Behind a pool cleaner's front roller there is a gap, between the front panel's skin and the chassis at y −135.7. On the left half this part must close it, so that the roller can't throw debris up inside. Millimetres: x outward from the middle, y rearward from midway between the axles, z up from the floor.

- Inner support: a slot at x 0 to 3.5, y −152.15 to −141.85, z 79.45 to 82.15. The right half uses the other side of it. Forward of y −155 the support stays below z 78.
- Outer support: a gearbox ear with its face at x 131.5, and a 4.2 mm screw along x at y −130.5, z 85.4.
- The gearbox's top, x 115 to 131.5, is at z 69 where y is −155.
- Roller: sweeps radius 39.3 about y −177.6, z 38, from x 9 to 108.
- Front panel: a 3 mm skin, whose lower edge is at z 81 or less. At z 82 its back is at y −176 in the middle, −174.5 at x 82, −169.5 at x 108 and −162 at x 131.5.
- Panel ribs start at z 92.

A hand may press on it with 30 N. Chlorinated water; 30,000 a year.

The load sets the section. A flat strip 18.5 by 2.4 mm over the 130 mm span would sag about 13 mm under 30 N, and the roller's blades are under 8 mm away. Two ribs along its edges, 2 mm thick and 8 mm high, make it a channel about thirty times stiffer, which sags 0.4 mm. The ribs point up, away from the blades, and end at z 90, under the panel's.

Glass-filled polypropylene gives the stiffness and ignores chlorine. Strip, ribs, lip and shelf draw up or down in the injection mould, from a parting that steps up 2.4 mm from the strip's underside to the shelf's; the screw hole runs sideways and needs a slide.

At the inner end a tongue 10 mm wide slips into the slot and stops 0.3 mm short of the middle. At the outer end a 2.5 mm ear stands up against the gearbox, with a 4.8 mm hole for its screw. One screw therefore holds the part.

Over the gearbox a lip hangs down to z 72 and narrows the opening there to about 2 mm.

The channel alone doesn't close the gap. Its front edge is at y −156 and the panel's skin lies up to 20 mm further forward, which leaves the roller room to throw debris up between them. A shelf 2.4 mm thick therefore runs forward from the whole length of the front rib, with its underside at z 82, to 1 mm short of the skin. The rib starts at x 5, so the shelf also reaches inward over the support to x 0.3, or a hole 10 mm wide stays open between the two halves. It clears the blades, which reach z 77.3, by 4.7 mm.

The sag of 0.4 mm holds for a hand on the channel. On the shelf's front edge, 28 mm ahead of the channel's middle, 30 N also twists the guard by about 4°, which lowers that edge by another 2 mm even if both ends hold. A tongue with play and a single screw may give more. Before the mould is cut, a sample milled from the same plastic must be pressed there with 30 N, to see that it stays off the blades.

The part in CadQuery (millimetres):

```python
"""Left guard."""

import math
import cadquery as cq

DRAFT = 0.6
WALL = 2.5
BIG_CLEAR = 4.8
TYRE_R = 87
AXLE_Y, AXLE_Z = 90, TYRE_R
WHEEL_MODULE = 2
INNER_TEETH, SPUR_TEETH = 52, 12
BRUSH_MODULE, BRUSH_TEETH, IDLER_TEETH = 1.5, 20, 21
BRUSH_PITCH = BRUSH_MODULE * (BRUSH_TEETH + IDLER_TEETH) / 2
SPUR_ANGLE = 220
ROLLER_R = 38
ROLLER_X = (9, 108)
ROLLER_Z = ROLLER_R  # on its core the roller grows by 1.3, and the fitted tyres lift it by 0.45: the blades are pressed 0.85 onto the floor
CASE_X = (115, 129)
CASE_EAR = 26
CASE_LID_X = CASE_X[1] + WALL
SUPPORT_HALF = 3.5
GUARD_Y, GUARD_Z, GUARD_T = (-156, -137.5), 79.6, 2.4
GUARD_RIB, GUARD_TONGUE = (2, 8), (-152, -142)
GUARD_SHELF = [(0.3, -175), (82, -173.5), (108, -168.5), (134, -160.2)]  # x, y of its front edge, 1 short of the front panel's skin


def polar(radius, degrees, centre=(0, 0)):
    return (centre[0] + radius * math.cos(math.radians(degrees)), centre[1] + radius * math.sin(math.radians(degrees)))


FRONT_AXLE = (-AXLE_Y, AXLE_Z)
SPUR = polar(WHEEL_MODULE * (INNER_TEETH - SPUR_TEETH) / 2, SPUR_ANGLE, FRONT_AXLE)
CASE_TURN = 180 + math.degrees(math.asin((SPUR[1] - ROLLER_Z) / (2 * BRUSH_PITCH)))
CASE_EARS = [polar(CASE_EAR, CASE_TURN + turn, SPUR) for turn in (-90, 90)]  # upper, lower

y, z = CASE_EARS[0]
(front, rear), (rib, rise) = GUARD_Y, GUARD_RIB
top, inner, middle, outer = GUARD_Z + GUARD_T, SUPPORT_HALF + 0.5, CASE_LID_X + WALL / 2, CASE_LID_X + WALL

guard = (
    cq.Workplane("XY", origin=(inner, front, GUARD_Z))
    .box(outer - inner, rear - front, GUARD_T, centered=False)
    .edges("|Z")
    .fillet(1)
)

# lip over the gearbox
lip_x = (ROLLER_X[1] + 2, CASE_LID_X)
lip = (
    cq.Workplane("XY", origin=(sum(lip_x) / 2, front + 1, top - 1))
    .rect(lip_x[1] - lip_x[0], 2)
    .extrude(GUARD_Z - 7.5 - (top - 1), taper=1)
)
guard = guard.union(lip)

tongue = (
    cq.Workplane("XY", origin=(0.3, GUARD_TONGUE[0], GUARD_Z))
    .box(inner + 1 - 0.3, GUARD_TONGUE[1] - GUARD_TONGUE[0], GUARD_T, centered=False)
    .edges("|Z")
    .fillet(1)
)
guard = guard.union(tongue)

for edge in (front, rear - rib):
    guard = guard.union(
        cq.Workplane("XY", origin=((inner + outer) / 2, edge + rib / 2, top))
        .rect(outer - inner - 2, rib)
        .extrude(rise, taper=DRAFT)
    )

# shelf that closes the gap to the front panel
shelf = (
    cq.Workplane("XY", origin=(0, 0, top))
    .polyline([*GUARD_SHELF, (outer, front + 0.5), (0.3, front + 0.5)])
    .close()
    .extrude(GUARD_T)
)
guard = guard.union(shelf)

# ear on the gearbox lid, thinner toward its top
ear = (
    cq.Workplane("YZ", origin=(CASE_LID_X, 0, 0))
    .polyline([(-150, GUARD_Z), (y + 5.5, GUARD_Z), (y + 5.3, z + 5.6), (y - 9, z + 5.6), (-150, top)])
    .close()
    .extrude(WALL)
)
ear = ear.edges("|X").edges(">Z").edges(">Y").fillet(4)
ear = ear.edges("|X").edges(">Z").edges("<Y").fillet(2)
half = [(WALL / 2, GUARD_Z), (WALL / 2 - 0.04, z - 2), (WALL / 2 - 0.04, z + 1), (WALL / 2 - 0.15, z + 6)]
section = (
    cq.Workplane("XZ", origin=(0, -120, 0))
    .polyline([(middle + x, height) for x, height in half] + [(middle - x, height) for x, height in half[::-1]])
    .close()
    .extrude(40)
)
guard = guard.union(ear.intersect(section))

guard_hole = (
    cq.Workplane("YZ", origin=(CASE_LID_X - 0.2, y, z))
    .circle(BIG_CLEAR / 2)
    .extrude(WALL + 0.4)
)
result = guard.cut(guard_hole)
```
